Each of the rover's four wheel hubs needs a piece that holds the wheel bearing's outer ring in line with the gear. We need four a year.

Datum: outer face of the fixed gear ring, z outward. The hub housing has a 155 mm bore round the gear, ending at z = 10. Eight M8 screws on a 140 mm circle come from outside and must clamp the gear ring firmly. A gear cup of 116 mm turns inside up to z = 39, then a 100 mm ring nut up to z = 47.

The bearing, 80 x 120 x 16 mm, sits at z = 47 to 63. A cover presses its outer ring with a 120 mm spigot. The cover's flange, 159 mm across, lies at z = 73.5 and needs eight M5 threads, midway between the M8 screws. The heads of the M8 screws sit on our piece, on 14 mm bonded seals, and pass through 15 mm holes in that flange. The wheel leaves 200 mm of room once it is on, but its dust ring, with a 171 mm bore, must first pass over the piece.

Load: 770 N radial and a 300 N m tilting moment. Grease must stay in and dust out.

The load is mostly a tilting moment, so bearing seat and spigot must be stiff and in line. I turn the piece from 6061 tube in two chuckings. The spigot is cut to h7 for the 155 mm bore and the bearing seat to 120 H7.

The outside is 159 mm, like the cover. Its shoulder stands 0.5 mm off the housing, so the M8 screws clamp the gear ring and not the housing rim. The moment adds 4 x 300 / (8 x 0.14) = 1.07 kN to the worst screw.

Inside, a 122 mm bore leaves 3 mm round the gear cup. A lip 5 mm thick with a 111 mm bore backs the bearing and clears the ring nut. The top ends at z = 73, so the cover stands 0.5 mm clear and really clamps the ring.

A groove in the spigot takes a 2 mm O-ring. It leaves 1.5 mm of metal outside the screw holes, which limits its depth. The screw holes open inside the O-ring, so the bonded seals under the heads must close them.

The model, in CadQuery:

```python
"""Bearing carrier. Heights count from the arm that carries the hub: the brief's z = 0, the outer face of the gear ring, is z = 215 here."""

import math
import cadquery as cq

PITCH = {3: 0.5, 4: 0.7, 5: 0.8, 6: 1, 8: 1.25, 10: 1.5, 12: 1.75, 16: 2, 25: 1.5}
TAP_DRILL = {3: 2.5, 4: 3.3, 5: 4.2, 6: 5, 8: 6.8, 10: 8.5, 12: 10.2, 16: 14, 25: 23.5}
CLEARANCE = {3: 3.4, 4: 4.5, 5: 5.5, 6: 6.6, 8: 9, 10: 11, 12: 13, 16: 17}
EDGE = 0.5  # lead-in on turned edges
SLIP = 0.04  # off the diameter of a spigot or a running pin
GEAR_D, GEAR_T, GEAR_SCREWS, GEAR_SCREW_CIRCLE = 155, 19, 8, 140  # size 45 strain wave gear
CUP_D = 116
CUP_L = 58
PLATE_T, PLATE_Z = 10, 186
GEAR_Z = PLATE_Z + PLATE_T
CUP_TOP = GEAR_Z + CUP_L
ROLLER_D = 120
ROLLER_W = 16
ROLLER_Z = CUP_TOP + 8
ROLLER_SHOULDERS = (91, 111)
CARRIER_Z = GEAR_Z + GEAR_T
CARRIER_SPIGOT = 10
CARRIER_TOP = ROLLER_Z + ROLLER_W + 10
O_RING_GROOVE = 2.8
O_RING_DEPTH = 1.5

HOUSING_TOP = CARRIER_Z + CARRIER_SPIGOT

spigot, outside, lip = (GEAR_D - SLIP) / 2, GEAR_D / 2 + 2, ROLLER_SHOULDERS[1] / 2

# (radius, height) of the corners that stay sharp
inside_corners = [(spigot, HOUSING_TOP + 0.5), (ROLLER_D / 2, ROLLER_Z), (CUP_D / 2 + 3, ROLLER_Z - 5)]

part = (
    cq.Workplane("XZ")
    .polyline([(CUP_D / 2 + 3, CARRIER_Z), (spigot, CARRIER_Z), (spigot, HOUSING_TOP + 0.5), (outside, HOUSING_TOP + 0.5), (outside, CARRIER_TOP),
               (ROLLER_D / 2, CARRIER_TOP), (ROLLER_D / 2, ROLLER_Z), (lip, ROLLER_Z), (lip, ROLLER_Z - 5), (CUP_D / 2 + 3, ROLLER_Z - 5)])
    .close()
    .revolve(360, (0, 0, 0), (0, 1, 0))
    .edges("%CIRCLE")
    .filter(lambda e: all(math.dist((e.radius(), e.Center().z), corner) > 0.01 for corner in inside_corners))
    .chamfer(EDGE)
)

# O-ring groove in the spigot
groove = (
    cq.Workplane("XY", origin=(0, 0, CARRIER_Z + CARRIER_SPIGOT / 2 - O_RING_GROOVE / 2))
    .circle(GEAR_D / 2)
    .circle(GEAR_D / 2 - O_RING_DEPTH)
    .extrude(O_RING_GROOVE)
)
part = part.cut(groove)

# gear screws right through, and between them the cover screws: blind threads, drilled three pitches deeper
part = (
    part.faces(">Z")
    .workplane(origin=(0, 0, 0))
    .polarArray(GEAR_SCREW_CIRCLE / 2, 0, 360, GEAR_SCREWS)
    .hole(CLEARANCE[8])
    .polarArray(GEAR_SCREW_CIRCLE / 2, 180 / GEAR_SCREWS, 360, GEAR_SCREWS)
    .hole(5, 12)
    .polarArray(GEAR_SCREW_CIRCLE / 2, 180 / GEAR_SCREWS, 360, GEAR_SCREWS)
    .hole(TAP_DRILL[5], 12 + math.ceil(3 * PITCH[5]))
)

result = part
```
